We need the pin on which a walking-assist frame's thigh swings sideways under the hip. It passes through a fork and the tongue between its ears. Measure from the middle of the pin. The ears reach from 13 to 29 mm on each side and are bored 8 H7. At 27 mm each bore opens into a recess 10 mm wide and 2 mm deep, free for whatever keeps the pin in. The tongue turns on two PTFE-lined bushes of 8 mm bore, centred 8.2 mm either side of the middle. It swings 27 degrees in all. The worst load is a side knock at the foot, 7.2 kN across the pin, shared by the bushes. With it comes 28 N m from the hip drive, which loads the bushes in opposite directions along the same line as the knock. Expect sweat. Ten a year.

Bending decides the material. Taking each ear's support at the middle of its 8 mm bore, 20 mm out, the knock gives 3.6 kN x 11.8 mm = 42.5 N m. The drive adds 8.3 N m at one bush, 51 N m together. On a 7.97 mm pin that is about 1,020 MPa, which would bend a soft stainless steel. I take 420, turned, hardened and ground: it carries the load, resists sweat and gives the bush lining a hard, smooth track.

The diameter leaves 0.03 mm of play in the 8 mm bores, so the pin pushes in by hand. At 54 mm long it ends flush with the floors of both recesses. Each end has an M5 thread 9.5 mm deep for a button-head screw, whose 9.5 mm head is wider than the bore and keeps the pin in. The drilled ends stop 15 mm from the middle, so the pin is solid between the bushes. Chamfers of 0.4 mm lead it in.

CAD program (CadQuery, mm):

```python
"""Hinge pin, along Z from one end at z = 0. Its middle, from which the brief measures, lies at z = 27."""

import cadquery as cq

PITCH = {2: 0.4, 2.5: 0.45, 3: 0.5, 5: 0.8, 6: 1}
LEAD_IN = 0.4
PIN_D = 8
PIN_THREAD = 9.5
FORK_W = 58
PIN_PLAY = 0.03
PIN_HEAD_DEPTH = 2


def blind(d, depth, drill, extra):
    """The room of a tapped or reamed hole under z = 0, with the drilled end below it."""
    return (
        cq.Workplane("XZ")
        .polyline([
            (0, 0),
            (d / 2, 0),
            (d / 2, -depth),
            (drill / 2, -depth),
            (drill / 2, -depth - extra),
            (0, -depth - extra - 0.3 * drill),
        ])
        .close()
        .revolve(360, (0, 0), (0, 1))
    )


def tapped(d, depth):
    return blind(d, depth, d - PITCH[d], 1.6 * PITCH[d])


HINGE_PIN_L = FORK_W - 2 * PIN_HEAD_DEPTH
length = HINGE_PIN_L

room = tapped(5, PIN_THREAD)

result = (
    cq.Workplane("XY")
    .circle((PIN_D - PIN_PLAY) / 2)
    .extrude(length)
    .faces("|Z")
    .edges()
    .chamfer(LEAD_IN)
    .cut(room.translate((0, 0, length)))
    .cut(room.rotate((0, 0, 0), (1, 0, 0), 180))
)
```
